In an outrunner motor, this ring spins round the stator, carries the magnets and closes their magnetic circuit. Heights are above the arm's face.

- Fourteen magnets are bonded inside on a 33.96 mm circle (their outer faces), from 6.5 to 21.5 mm high.
- Each sends 1.17 T through a face 5.5 x 15 mm. Half of that flux goes each way round the ring.
- A cap closes the top. Its 33.96 mm spigot enters from 20 to 23 mm and is bonded; its rim rests on the ring at 23 mm.
- Phase wires pass underneath, up to 3.9 mm high.
- Top speed is 22,700 rpm, so it must run true and be no heavier than the flux demands.
- Quantity: 3,000 a year.

The ring has to be magnetic, which rules out aluminium; mild steel is cheap and carries the flux well. It starts as 38 x 2.5 mm tube, so little metal is cut away. Bore and outside are turned in one chucking, so that they run true to each other.

The wall follows from the flux. With a height of 18 mm and a wall of 1.6 mm, it sees 1.17 x 5.5 x 15 / 2 / (1.6 x 18) = 1.68 T. A 1.2 mm wall would see 2.2 T and saturate. A thicker one would only add mass at the rim.

The bore is 34 mm, which leaves 0.04 mm on the diameter for adhesive. The ring runs from 5 to 23 mm: 1.1 mm above the wires, and past the magnets at both ends to share the flux. A 0.3 mm chamfer inside the top leads the spigot in.

The model, in build123d:

```python
"""Flux ring."""

from build123d import *

BELL_D, RING_BORE, RING_Z, RING_H = 37.2, 34, 5, 18  # the ring's wall carries the magnets' flux at under 1.7 T
RING_TOP = RING_Z + RING_H
LEAD_IN = 0.3


def turned(profile):
    """A sketch of (radius, height) points, to be revolved about z."""
    with BuildSketch(Plane.XZ) as sketch:
        Polygon(*profile, align=None)
    return sketch.sketch


with BuildPart() as ring:
    revolve(turned([(RING_BORE / 2, RING_Z), (BELL_D / 2 - LEAD_IN, RING_Z), (BELL_D / 2, RING_Z + LEAD_IN), (BELL_D / 2, RING_TOP),
                    (RING_BORE / 2 + LEAD_IN, RING_TOP), (RING_BORE / 2, RING_TOP - LEAD_IN)]), Axis.Z)

result = ring.part
```
